Design the arm that carries one side of a robot vacuum's bin lid and lets it swing up 95° past a fixed deck. Take the hinge axis as datum, with distances rearward and up. The arm turns in two bearings, 4.2 mm wide and 5.4 mm long, whose inner faces are 12.8 mm apart; caps close them from below.

The deck ends 14 mm behind the axis, with its underside at +3, and the panel on it ends at 12 mm with its top at +9. The slot behind it runs back to 28.5 mm. The lid's underside is at +6. It offers a socket 12.1 × 6.1 mm and 2 mm deep, centred at 19 mm, in a collar that hangs below it from +6 to +4, and a boss ending at +0.7 with two pilot holes for 2.2 mm screws, 6 mm apart across, at 24.9 mm. Foam under the closed lid loads each arm with about 2 N, and the arm must also stop the lid when open. Yearly need: 100,000.

A straight arm would hit the deck's edge, so this one is a goose neck: a ring section between 16 and 22 mm from the axis. The panel's top corner lies √(12² + 9²) = 15 mm from the axis, so the neck passes it by 1 mm at every angle. A spoke joins neck and axis. It is placed so that it lands on the deck's edge at 95° and forms the stop.

I mould the arm in polycarbonate, which takes the knock of a lid thrown open. The pull runs along the pins, which are 4 mm thick and stand out 4 mm on each side of the 12 mm body. Both faces are cored down to a middle web of 3.2 mm, which leaves walls of 2.1 mm along neck and spoke. The hub between the pins stays solid, 5.8 mm thick, and can sink or hold a void at their roots. The gate must therefore sit on the front of the hub, so that this lump is packed until it sets.

Behind the neck, a tenon fills the lid's socket and a foot 3 mm thick lies against the boss. The two screw holes run across the pull, so side cores form them.

The model, in CadQuery:

```python
"""Hinge arm."""

import math
import cadquery as cq

HEIGHT = 87
WALL = 3
DRAFT = 1  # degrees
SMALL_CLEAR = 2.5
DECK_Z = HEIGHT - WALL  # floor of the recess for lid and panel
LID_Y = -39.5
LID_OPEN = 95
HINGE = (-53.5, 78)  # the axis in the robot: y rearward, z up from the floor
HINGE_W = 12
HINGE_PIN = 4
NECK_R0 = 16
NECK_R1 = 22
TENON, FOOT_END, FOOT_Z, FOOT_T = (16, 22), 27.8, 78.7, 3  # of the hinge arm, behind the axis: the tenon sits in the lid, and the foot is screwed to it
FOOT_SCREW, FOOT_PITCH = 24.9, 6


def level(z):
    return cq.Workplane("XY", origin=(0, 0, z))


def step(point, length, angle):
    return point[0] + length * math.cos(math.radians(angle)), point[1] + length * math.sin(math.radians(angle))


def heading(a, b):
    return math.degrees(math.atan2(b[1] - a[1], b[0] - a[0]))


def drafted(sketch, amount):
    """Extrudes the level sketch up; it narrows on its way by the draft angle."""
    return sketch.extrude(amount, taper=DRAFT)


def band(r0, r1, corners, z, amount):
    """A drafted ring about the axis, of which the part within the corners is kept."""
    inset = amount * math.tan(math.radians(DRAFT))
    ring = (
        cq.Workplane("YZ", origin=(0, 0, z))
        .polyline([(r0, 0), (r1, 0), (r1 - inset, amount), (r0 + inset, amount)])
        .close()
        .revolve(360, (0, 0), (0, 1))
    )
    return ring.intersect(drafted(level(z).polyline(corners).close(), amount))


def bar(start, end, radius, angle, z, amount):
    """A drafted bar with round ends, whose centres lie at two distances from the axis."""
    middle = step((0, 0), (start + end) / 2, angle)
    return drafted(level(z).center(*middle).slot2D(end - start + 2 * radius, 2 * radius, angle), amount)


def hinge_arm_blank():
    """A goose neck about the lid's axis, which is the origin: x points rearward, y up and z along the pins. Its spoke meets the deck when the lid is open."""
    edge, half, rib = (LID_Y - HINGE[0], DECK_Z - WALL - HINGE[1]), (NECK_R1 - NECK_R0) / 2 - 0.1, 2.1
    spoke = heading((0, 0), edge) - math.degrees(math.asin(half / math.hypot(*edge))) - LID_OPEN
    sole, instep, top = FOOT_Z - FOOT_T - HINGE[1], FOOT_Z - HINGE[1], DECK_Z - HINGE[1]

    neck = band(NECK_R0, NECK_R1, [(0, 0), step((0, 0), 30, spoke), (30, -30), (30, edge[1])], 0, HINGE_W / 2)
    arm_spoke = bar(0, (NECK_R0 + NECK_R1) / 2 - 0.2, half, spoke, 0, HINGE_W / 2)
    tenon = drafted(
        level(0)
        .polyline([
            (NECK_R0 + 0.5, 0),
            (NECK_R0 + 2, sole),
            (TENON[1], sole),
            (TENON[1], top),
            (TENON[0], top),
            (TENON[0], edge[1] + 0.3),
        ])
        .close(),
        HINGE_W / 2,
    )
    foot = drafted(
        level(0)
        .polyline([(NECK_R0 + 3, sole), (FOOT_END, sole), (FOOT_END, instep), (NECK_R0 + 3, instep)])
        .close(),
        HINGE_W / 2,
    )
    blank = neck.union(arm_spoke).union(tenon.union(foot)).mirror("XY", union=True)

    # cored from both faces
    depth = HINGE_W / 2 - 1.6
    pockets = [
        band(
            NECK_R0 + rib,
            NECK_R1 - rib,
            [(0, 0), step((0, 0), 30, spoke + 4), (30, -30), (30, top)],
            -HINGE_W / 2,
            depth,
        ),
        bar(HINGE_PIN + 1, NECK_R0 - 1, half - rib, spoke, -HINGE_W / 2, depth),
    ]
    for pocket in pockets:
        blank = blank.cut(pocket).cut(pocket.mirror("XY"))

    pin = level(0).circle(HINGE_PIN / 2).extrude(HINGE_W / 2 + 4, both=True)
    return blank.union(pin)


def foot_cores():
    """The holes for the two screws in a hinge arm's foot, run on downward."""
    return (
        cq.Workplane("XZ", origin=(FOOT_SCREW, FOOT_Z - HINGE[1] + 1, 0))
        .pushPoints([(0, way * FOOT_PITCH / 2) for way in (-1, 1)])
        .circle(SMALL_CLEAR / 2)
        .extrude(46)
    )


result = hinge_arm_blank().cut(foot_cores())
```
